Design the pinion that drives a servo's output gear. It turns freely on a fixed hardened pin of 1.99 mm. Take z = 0 at the gear end on which it rides.
- Output gear: 26 teeth, module 0.6, 25° pressure angle, profile shift +0.05, teeth 0.11 module thicker than standard; glass-filled nylon, z −0.7 to 4.7, axis 10.9 mm away. The ratio is 2.6:1 and the mesh needs 0.06 mm of backlash.
- Steel wheel that drives the pinion: 4.4 mm bore, z 5 to 7, permanently joined to it.
- Thrust face above: z 7.15. Keep 0.15 mm of float.

At stall it passes 0.27 N m, 83 N at the teeth; it turns at up to 188 rpm, greased. Yearly need: 30,000.

Ratio and mating gear settle ten teeth of module 0.6. With a shift of 0.12 the tips measure 7.22 mm. The nylon teeth are the weaker, so the pinion gives up 0.21 module of thickness; less their extra 0.11, that leaves 0.1 x 0.6 = 0.06 mm of backlash.

Brass C360 turns and hobs easily and runs well on a hardened pin. The blank is turned and reamed in one holding, then hobbed on its bore, so the teeth run true.

The teeth are 5 mm long. Above them a knurled spigot, 4.44 mm across and 2 mm long, is pressed into the wheel. It lies below the tooth roots at 4.64 mm, so the hob passes over it and the wheel seats against a shoulder. At stall the joint carries 0.27 / 0.0022 = 123 N round its rim.

The overall length of 7 mm gives the float. Pressing closes the bore, so it gets its final 2 mm with the wheel on.

CAD program (CadQuery, mm):

```python
"""Gear 3 pinion, drawn upside down: z = 0 is the spigot's free end, which lies at z = 7 in the servo. Its knurled spigot is pressed into the wheel up to the teeth. That closes the bore, which is sized last, with the wheel on."""

import math
import cadquery as cq

deck_z = 23.6
well_depth = 0.4
well_z = deck_z - well_depth
small_lead_in = 0.2
press = 0.04
module, teeth, pressure_angle = 0.6, 10, 25
shift, addendum, dedendum = 0.12, 0.9, 1.25
pinion_thinning = 0.21  # 83 N; the brass teeth give up thickness to the nylon ones
face_gap = 0.3
gear_1_face, gear_2_face, gear_3_face, gear_top_z = 1.1, 1.9, 2.0, 34.1
gear_1_z = well_z + face_gap
gear_2_z = gear_1_z + gear_1_face + face_gap
gear_3_z = gear_2_z + gear_2_face + face_gap
spigot_d = 4.4
gear_3_pinion_h = gear_top_z - gear_3_z
blank_chamfer = 0.1
gear_bore_d = 2.0


def tan(degrees):
    return math.tan(math.radians(degrees))


def polar(r, degrees):
    return (r * math.cos(math.radians(degrees)), r * math.sin(math.radians(degrees)))


def turned(profile):
    """A body of revolution about the z axis, from its (radius, z) outline."""
    return cq.Workplane("XZ").polyline(profile).close().revolve(360, (0, 0), (0, 1))


def seat(d, depth, lead):
    """A bore with a lead-in at its mouth."""
    return turned([(0, 0), (d / 2 + lead * tan(30), 0), (d / 2, lead), (d / 2, depth), (0, depth)])


def gear_outline():
    """Involute teeth with fully rounded roots, the first of them on the x axis."""
    pitch_r = module * teeth / 2
    base_r = pitch_r * math.cos(math.radians(pressure_angle))
    tip_r, root_r = pitch_r + module * (addendum + shift), pitch_r - module * (dedendum - shift)

    def involute(r):
        a = math.acos(min(base_r / r, 1))
        return math.degrees(math.tan(a) - a)

    def half_tooth(r):
        return math.degrees((math.pi / 2 + 2 * shift * tan(pressure_angle) - pinion_thinning) / teeth) + involute(pitch_r) - involute(r)

    # The flanks start where one arc through the root touches both
    start_r = max(base_r, root_r)
    for _ in range(8):
        half_gap = math.radians(180 / teeth - half_tooth(start_r))
        slope = half_gap + math.acos(base_r / start_r)
        start_r = max(base_r, (root_r + start_r * math.sin(half_gap) * (1 - math.sin(slope)) / math.cos(slope)) / math.cos(half_gap))

    radii = [start_r + (tip_r - start_r) * f for f in (0, 0.15, 0.4, 0.7, 1)]    # a pinion's flank takes two arcs
    step = 360 / teeth
    outline = cq.Workplane("XY").moveTo(*polar(start_r, -half_tooth(start_r)))
    for k in range(teeth):
        a = k * step
        rising = [polar(r, a - half_tooth(r)) for r in radii]
        falling = [polar(r, a + half_tooth(r)) for r in reversed(radii)]
        outline = (
            outline
            .threePointArc(rising[1], rising[2])
            .threePointArc(rising[3], rising[4])
            .threePointArc(polar(tip_r, a), falling[0])
            .threePointArc(falling[1], falling[2])
            .threePointArc(falling[3], falling[4])
            .threePointArc(polar(root_r, a + step / 2), polar(start_r, a + step - half_tooth(start_r)))
        )
    return outline.close()


def gear_blank(d, h, end_d, end_l):
    """The chamfered blank of a hobbed gear, with a turned-down end at z = 0."""
    r, end_r, c = d / 2 + 0.01, end_d / 2, blank_chamfer
    return turned([
        (0, 0), (end_r - c, 0), (end_r, c), (end_r, end_l),
        (r - c, end_l), (r, end_l + c), (r, h - c), (r - c, h), (0, h),
    ])


pinion_d = module * (teeth + 2 * addendum + 2 * shift)

result = (
    gear_outline()
    .extrude(gear_3_pinion_h)
    .intersect(gear_blank(pinion_d, gear_3_pinion_h, spigot_d + press, gear_3_face))
    .cut(seat(gear_bore_d, gear_3_pinion_h, small_lead_in))
)
```
